Two of these seal the piston of an air cylinder, one for each direction of pressure, so 100,000 a year. The bore is 32 mm, anodised aluminium. The piston is 31.2 mm across and has a closed groove for each seal, 24 mm at the root and 3.7 mm wide. The seal has to be worked over the piston's edge to get in.

Working pressure runs from 1 to 12 bar, and for a moment at the end of each stroke the braking air may reach an estimated 65 bar. The cylinder must start unloaded at 1 bar, so friction counts. Expect -10 to 70 °C and 5 million double strokes on one greasing.

The seal must stretch by about a third to pass the piston's edge and then spring back, so it is moulded in TPU.

It is a cup that opens toward the pressure. One lip presses on the bore and the other on the groove's root. Each is moulded 0.35 mm past its wall, which is enough to seal at 1 bar with little drag; higher pressure spreads the lips by itself.

The heel is 1.3 mm thick and clears both walls by 0.15 mm, so only lips rub. It rests against the groove's wall and covers all but 0.15 mm of the 0.4 mm gap between piston and bore.

At 3.2 mm long, the seal has 0.5 mm to spare in its groove, so air can get into the cup. The lips' edges stand 0.4 mm back from their ends, which keeps the mould's parting line off them.

CAD program (OpenSCAD, mm):

```openscad
// Piston seal.

$fn = 96;

BORE = 32;
LIP_ROOT_D = 24;
LIP_GROOVE_W = 3.7;
PRELOAD = 0.35;
HEEL_GAP = 0.15;
LIP_ROOT_T = 0.8;
LIP_T = 0.65;
LIP_EDGE = 0.4;
PISTON_SEAL_L = LIP_GROOVE_W - 0.5;
PISTON_HEEL = 1.3;

// Presses outward (way 1) or inward (-1) on diameter d. Its edge stands back from its end, where the mould parts.
// Outline points [radius, z], from the wall side of the root over the tip to the groove side.
function lip(d, way, root, tip) =
    let (
        edge = tip - LIP_EDGE,
        outline = [
            [-HEEL_GAP, root],
            [PRELOAD, edge],
            [PRELOAD - LIP_EDGE / 2, tip],
            [PRELOAD - LIP_T, tip],
            [-HEEL_GAP - LIP_ROOT_T, root]
        ]
    )
    [for (p = outline) [d / 2 + way * p[0], p[1]]];

// Only the lips are squeezed; the heel is clear of both walls.
module u_cup(bore, outside, heel, length) {
    inner = lip(bore, -1, heel, length);
    outer = lip(outside, 1, heel, length);

    rotate_extrude()
        polygon(concat(
            [[bore / 2 + HEEL_GAP, 0], [outside / 2 - HEEL_GAP, 0]],
            outer,
            [for (i = [len(inner) - 1 : -1 : 0]) inner[i]]
        ));
}

u_cup(LIP_ROOT_D, BORE, PISTON_HEEL, PISTON_SEAL_L);
```
